The twelve uprights of a drone's cage need tying together at the top. People will also pick the craft up by this part, one-handed and with gloves: 50 N upward, anywhere.

Seen from above, with the craft's centre as origin, the uprights' end fittings sit at (±167, ±78), (±75, ±199) and (±146.4, ±170.4) mm. The last four face outward at 45°, the others square to the sides. Each fitting rests on top of this part with a pad 21 mm long, and has two M2.5 holes, 11 mm apart along the pad, centred on the point given. Outward of that point it leaves 5.2 mm of room.

A housing of 124 × 132 mm must lift out through the middle. The lidar below looks past this part, so keep it thin. 60 a year.

The pads want straight, flat seats that face eight ways, which makes the ring an eight-sided one. Its corners are rounded at 20 mm on the middle line, clear of every pad. At 10 mm wide it fits the fittings' room with 0.2 mm to spare. The opening of 324 × 388 mm passes the housing easily.

The longest free stretch lies along the sides, 145 mm between the nearest screws. With 50 N at its middle and no help from the clamped ends, the moment is 50 × 145 / 4 = 1,813 N mm. In 2 mm sheet that is 272 MPa. In 1.5 mm it would be 483 MPa, close to the yield of even 7075-T6. So it is 2 mm 7075-T6, which still shows the lidar only a thin edge.

One laser cut makes the outline and all 24 holes of 2.7 mm. Brushing and anodising follow.

The model, in CadQuery:

```python
"""Top rim."""

from math import cos, radians, sin, sqrt
import cadquery as cq

CAGE_T = 2
M25_HOLE = 2.7
MOTOR_X, MOTOR_Y = 157, 181
LOBE_R = 148
WAIST_X = 275
CORNER_ANGLE = 45
END_RIB_X, SIDE_RIB_Y = 75, 78
RIM_W, RIM_R = 10, 20
TOP_RIM = (167, 199, 224)
TEE_PITCH = 11
QUARTERS = [(-1, -1), (1, -1), (1, 1), (-1, 1)]  # side, end


def polar(r, angle, origin=(0, 0)):
    return origin[0] + r * cos(radians(angle)), origin[1] + r * sin(radians(angle))


MOTOR = (MOTOR_X, MOTOR_Y)
RIB_STATIONS = {
    "corner": (polar(LOBE_R, CORNER_ANGLE, MOTOR), CORNER_ANGLE),
    "end": ((END_RIB_X, MOTOR_Y + LOBE_R), 90),
    "side": ((WAIST_X, SIDE_RIB_Y), 0),
}


def rim_u(kind, rim):
    """Where a rib meets the middle of a rim."""
    (x, y), angle = RIB_STATIONS[kind]
    return dict(zip(("side", "end", "corner"), rim))[kind] - x * cos(radians(angle)) - y * sin(radians(angle))


def tee_holes(kind, rim):
    """The two screw holes of a tee, in the quarter where x and y are positive."""
    point, angle = RIB_STATIONS[kind]
    middle = polar(rim_u(kind, rim), angle, point)
    return [polar(side * TEE_PITCH / 2, angle + 90, middle) for side in (-1, 1)]


size = TOP_RIM


def octagon(offset):
    x, y, cut = size[0] + offset, size[1] + offset, (size[2] + offset) * sqrt(2)
    quarter = [(x, cut - x), (cut - y, y)]
    corners = [(sx * a, sy * b) for sx, sy in QUARTERS for a, b in quarter[::sx * sy]]
    return cq.Workplane("XY").polyline(corners).close().extrude(CAGE_T).edges("|Z").fillet(RIM_R + offset)


outside, inside = octagon(RIM_W / 2), octagon(-RIM_W / 2)
holes = [(sx * x, sy * y) for kind in RIB_STATIONS for x, y in tee_holes(kind, size) for sx, sy in QUARTERS]

result = (
    outside.cut(inside)
    .cut(cq.Workplane("XY").pushPoints(holes).circle(M25_HOLE / 2).extrude(CAGE_T))
)
```
